Design the bar that carries the sliding balance weights of a large telescope mount. It stands out from a steel end plate with a round seat, 101.8 mm across and 8 deep. Four M12 x 50 screws come through the plate on a 64 mm circle and reach 20 mm past the seat's floor.

The weights are discs with a 102 mm bore, 73 long and 34 kg each. Measured from the plate's outer face, the first disc must slide from 43 to 333 mm. Two discs are fitted. A heavier telescope needs three more outboard of them, in any position. At the free end a 10 mm thick stop disc is held by one central M12 x 35 countersunk screw.

The bar points in every direction as the mount turns. People slide the weights by hand in a damp, open dome. Ten a year.

Length comes first: 333 + 5 x 73 = 698 mm, so 704 stands clear of the plate and 8 sits in its seat, 712 in all.

The seat and the discs call for a bar just under 101.8, and 4 inch bright bar at 101.6 fits both without turning. It is 304, because paint would scrape off under the weights and plain steel would rust. So the piece is sawn, faced square and chamfered at both ends so that the root beds flat in its seat, tapped at both ends and polished.

Both ends have a 1 mm chamfer. A sharp edge at the root would ride on the corner radius that the tool leaves in the seat, since there is only 0.1 mm of room at the side. The chamfer clears a radius of up to 1 mm. A sharp edge at the free end would cut hands and score the discs as they are slid on.

Five discs at their outermost, with the bar's own 46 kg, bend the root with about 1 kN m. That is 10 MPa in the bar, and the discs sag its free end by about 0.1 mm. The most loaded of the four root screws sees about 7 kN. Their threads are 23 deep, 3 more than the screws reach. The single thread for the stop is 28 deep, for 25 of screw.

The model, in CadQuery:

```python
"""Counterweight shaft."""

import math
import cadquery as cq

BALLAST_END = 38.1
BAR_D, BAR_LONG, BAR_SUNK = 101.6, 704, 8
END_STOP_T = 10
METRIC = {12: (1.75, 10.2)}  # pitch, core


def tap_blind(d, length, grip):
    """The tapped hole for a screw of that length, with its mouth at the origin; z points out of the hole."""
    pitch, core = METRIC[d]
    depth = math.ceil(length - grip + 1.5 * pitch)
    end = depth + math.ceil(2 * pitch)
    return (
        cq.Workplane("XZ")
        .polyline([(0, 0), (d / 2, 0), (d / 2, -depth), (core / 2, -depth), (core / 2, -end), (0, -end - 0.3 * core)])
        .close()
        .revolve(360, (0, 0, 0), (0, 1, 0))
    )


bar_thread = tap_blind(12, 50, BALLAST_END - BAR_SUNK).val()
bar_threads = (
    cq.Workplane(cq.Plane(origin=(0, 0, -BAR_SUNK), xDir=(1, 0, 0), normal=(0, 0, -1)))
    .polarArray(32, 45, 360, 4)
    .eachpoint(lambda loc: bar_thread.moved(loc), True)
)
end_stop_thread = tap_blind(12, 35, END_STOP_T).translate((0, 0, BAR_LONG))

shaft = (
    cq.Workplane("XY", origin=(0, 0, -BAR_SUNK))
    .circle(BAR_D / 2)
    .extrude(BAR_SUNK + BAR_LONG)
    .edges("%CIRCLE")
    .chamfer(1)  # the root clears the corner radius of its seat, and the free end spares hands and discs
    .cut(bar_threads)
    .cut(end_stop_thread)
)

result = shaft
```
